This part joins a small two-stroke engine to its four rubber mounts at the back of a drone. One per aircraft, 100 a year.

Datum is the crank axis, y left, z up, in mm. The engine stands behind on four M5 bolts in a 50 square. The mounts ahead have M6 studs at (±62, 0) and (0, ±54), and are 20 in diameter. The throttle servo also rides here. Its 40.4 x 20 body passes forward through the part, centred at (56.9, 46), and its ears lie on the rear face with four M4 screws on 49.5 x 10. These have no nuts, so they need threads in this part.

An ignition box fixed to the bulkhead fills y -78 to -38, z 15 to 49, and reaches into this part's plane. The engine shakes on its rubber, so keep 3 clear of the box. Engine and propeller weigh 3.1 kg, 150 behind the part; take 3 g. Hot, oily surroundings.

Everything bolts to one plane, so this is a flat plate, laser-cut from 4 mm 6061.

At 3 g the engine's 91 N at 150 mm makes 13.7 N m. The upper and lower mounts, 108 mm apart, take it as 127 N each. The lower arm carries that over 29 mm to the engine bolts, where it is over 110 mm wide net of holes, so bending stays below 20 MPa. Strength doesn't set the thickness. The servo's M4 screws do, because they have no nuts, and 4 mm gives them one diameter of thread.

The outline runs an arm to each mount, with at least 11 mm from the stud's centre to the edge, and a lobe round the servo's window. The upper right corner is left open, so the plate stays 4 mm from the ignition box on both sides. A 44 mm hole in the middle takes out some 16 g. The plate is tumbled and anodised.

CAD program (build123d, mm):

```python
"""Engine plate."""

from collections import namedtuple
from functools import cache
from build123d import *

SERVO_CASE = (40.4, 20)
SERVO_EARS = (54.5, 2.5)
SERVO_OFFSET = 10.1
SERVO_HOLES = (49.5, 10)
ENGINE_BOLTS = 50
ISOLATORS = ((-62, 0), (0, -54), (0, 54), (62, 0))
ENGINE_PLATE = 4
PLATE_RIM = 13
THROTTLE_SERVO = (67, 46)
CUT = Mode.SUBTRACT
Drilled = namedtuple("Drilled", "at along d depth tap tap_depth countersink", defaults=(0, 0, 0))
PITCH = {3: 0.5, 4: 0.7, 5: 0.8, 6: 1, 10: 1.5}


def tapped(at, along, size, tap_depth, depth):
    return Drilled(tuple(at), tuple(along), size - PITCH[size], depth, size, tap_depth)


def drill(holes):
    """Cuts these holes, with their drill points and countersinks, from the part being built."""
    for h in holes:
        steps = [(h.countersink / 2 + 0.5, 0.5), (h.d / 2, (h.d - h.countersink) / 2)] if h.countersink else [(max(h.tap, h.d) / 2, 0.5)]
        steps += [(h.tap / 2, -h.tap_depth), (h.d / 2, -h.tap_depth)] if h.tap else []
        points = [(0, 0.5), *steps, (h.d / 2, -h.depth), (0, -h.depth - 0.3 * h.d)]
        profile = Face(Wire.make_polygon([(r, 0, z) for r, z in points]))
        add(Solid.revolve(profile, 360, Axis.Z).moved(Location(Plane(h.at, z_dir=-Vector(h.along)))), mode=CUT)


def grid(dx, dy):
    return [(i * dx / 2, j * dy / 2) for i in (-1, 1) for j in (-1, 1)]


THROTTLE_CASE = (THROTTLE_SERVO[0] + SERVO_OFFSET - SERVO_CASE[0] / 2, THROTTLE_SERVO[1])
THROTTLE_SCREWS = [(THROTTLE_CASE[0] + y, THROTTLE_CASE[1] + z) for y, z in grid(*SERVO_HOLES)]
ENGINE_PLATE_HOLES = [tapped((y, z, 0), (0, 0, 1), 4, ENGINE_PLATE + 1.5, ENGINE_PLATE + 3) for y, z in THROTTLE_SCREWS]


@cache
def make_engine_plate():
    """An arm to each isolator, and a lobe for the throttle servo; the ignition unit stands in its open corner.
    Here x is left, y up and z forward, from the crank axis at the rear face."""
    side, reach, hub = ISOLATORS[3][0] + PLATE_RIM, ISOLATORS[2][1] + PLATE_RIM, ENGINE_BOLTS / 2 + 9
    lobe = THROTTLE_CASE[0] + SERVO_EARS[0] / 2 + 4
    with BuildPart() as plate:
        with BuildSketch() as shape:
            Polygon((-side, PLATE_RIM - 2), (-side, -PLATE_RIM), (-PLATE_RIM, -reach), (PLATE_RIM, -reach), (side, -PLATE_RIM), (lobe, hub), (lobe, reach), (-PLATE_RIM, reach),
                    (-hub, hub), (-hub, PLATE_RIM - 2), align=None)
            fillet(shape.vertices(), 4)
            Circle(22, mode=CUT)
            with Locations(THROTTLE_CASE):
                Rectangle(SERVO_CASE[0] + 0.5, SERVO_CASE[1] + 0.5, mode=CUT)
            with Locations(ISOLATORS):
                Circle(3.3, mode=CUT)
            with Locations(grid(ENGINE_BOLTS, ENGINE_BOLTS)):
                Circle(2.75, mode=CUT)
        extrude(amount=ENGINE_PLATE)
        drill(ENGINE_PLATE_HOLES)
    return plate.part


result = make_engine_plate()
```
